- Four of these clamp a switch unit of about 15 kg to a busway housing that can't be drilled. Each reaches behind the housing's edge and is drawn up by a screw.
- Datum: the M6 clamp screw's axis, and on it the axis of a barrel nut, 10 mm across and 13 long, that this part must hold crosswise.
- Housing: its side lies 1.5 mm inward of the screw's axis. The pull acts 5 mm in from that side, so 6.5 mm from the axis.
- With the screw backed out, the gripping face is 108 mm below the nut. It must then rise by up to 10 mm.
- Bracket: the hook is fitted upward through a slot that reaches 6.5 mm inward and 10.35 mm outward of the axis. It must tilt 7° outward to pass the housing.
- Load: 2.8 N m on the screw, or 2.8 / (0.21 x 0.006) = 2,200 N.
- Indoor. 8,000 a year.

At 2,200 N a plain strip would open. With a section of 13 x 3 mm, the shank beside the toe sees 2,200 x 6.5 / 19.5 + 2,200 / 39 = 790 MPa, and the offset leg under the nut about 810. Structural steel yields at less than half of that, so the hook is C45 hardened to 45 HRC. It is baked after zinc plating, since hydrogen could crack steel this hard.

8,000 a year pays for a blanking die. The blank is then bent and curled.

- The top curls round the barrel nut with a 10.3 mm bore, so nothing is welded. A 7.2 mm hole in the crown passes the screw.
- The curl is 16.3 mm across and slips through the 16.85 mm slot.
- A crank of 6.65 mm brings the shank back onto the screw's axis.
- The toe reaches about 11.8 mm from that axis. Its inside radius is 4.5 mm, because C45 cracks in a tighter bend.

The screw's torque limit must be marked on the unit: a full spanner's pull would open the toe.

The part in build123d (millimetres):

```python
"""Hook. y runs up the screw's axis and z outward from the housing; the barrel nut's axis lies at y = 65, z = 0."""

from contextlib import contextmanager
from math import cos, radians, sin
from build123d import *

def polar(r, angle, centre=(0, 0)):
    return centre[0] + r * cos(radians(angle)), centre[1] + r * sin(radians(angle))


LEVER_T = 3
BRACKET_Y = (22, 92)
HOOK_W = 13
BARREL_D, BARREL_Y, CURL_D, CLAMP_HOLE = 10, 65, 10.3, 7.2  # each hook curls round a barrel nut
X, Y, Z = Vector(1, 0, 0), Vector(0, 1, 0), Vector(0, 0, 1)
CUT = Mode.SUBTRACT


@contextmanager
def layer(axis, start=-300, end=300, mode=Mode.ADD, draft=0):
    """A sketch square to the axis, in (y, z), (x, z) or (x, y), extruded from start to end."""
    with BuildSketch() as sketch:
        yield
    plane = Plane.YZ if axis == X else Plane.XZ if axis == Y else Plane.XY
    extrude(Pos(axis * start) * (plane * sketch.sketch), abs(end - start), axis * (1 if end > start else -1), taper=draft, mode=mode)


def outline(*corners, mode=Mode.ADD):
    """A polygon of corners (u, v) or (u, v, radius)."""
    face = Face(Wire.make_polygon([c[:2] for c in corners]))
    for u, v, r in (c for c in corners if len(c) > 2 and c[2]):
        face = face.fillet_2d(r, [face.vertices().sort_by_distance((u, v, 0))[0]])
    add(face, mode=mode)


def sector(r0, r1, a0, a1):
    arcs = [Edge.make_three_point_arc(*(polar(r, a) for a in (a0, (a0 + a1) / 2, a1))) for r in (r0, r1)]
    add(Face(Wire(arcs + [Edge.make_line(polar(r0, a), polar(r1, a)) for a in (a0, a1)])))


def strip(t, r, *path):
    """The section of sheet t thick along a middle line, bent to r inside, or to a corner's own third number."""
    ways = [(Vector(b[:2]) - Vector(a[:2])).normalized() for a, b in zip(path, path[1:])]
    faces = {1: [], -1: []}
    for corner, a, b in zip(path, ways[:1] + ways, ways + ways[-1:]):
        for side, row in faces.items():
            p = Vector(corner[:2]) + Z.cross(a + b) * (side * t / 2 / (1 + a.dot(b)))
            row.append((p.X, p.Y, 0 if a == b else (*corner, r)[2] + t * (a.cross(b).Z * side < 0)))
    outline(*faces[1], *faces[-1][::-1])


drilled = True

r, y = (CURL_D + LEVER_T) / 2, BARREL_Y - (CURL_D - BARREL_D) / 2
with BuildPart() as hook:  # cranked, so that the shank lies on the screw's axis
    with layer(X, -HOOK_W / 2, HOOK_W / 2):
        strip(LEVER_T, 4.5, (y, r), (48, r), (32, 0), (-46, 0), (-44, -11.5))
        with Locations((y, 0)):
            sector(CURL_D / 2, CURL_D / 2 + LEVER_T, -115, 90)
    if drilled:
        with layer(Y, BARREL_Y, BRACKET_Y[1], CUT):
            Circle(CLAMP_HOLE / 2)

result = hook.part
```
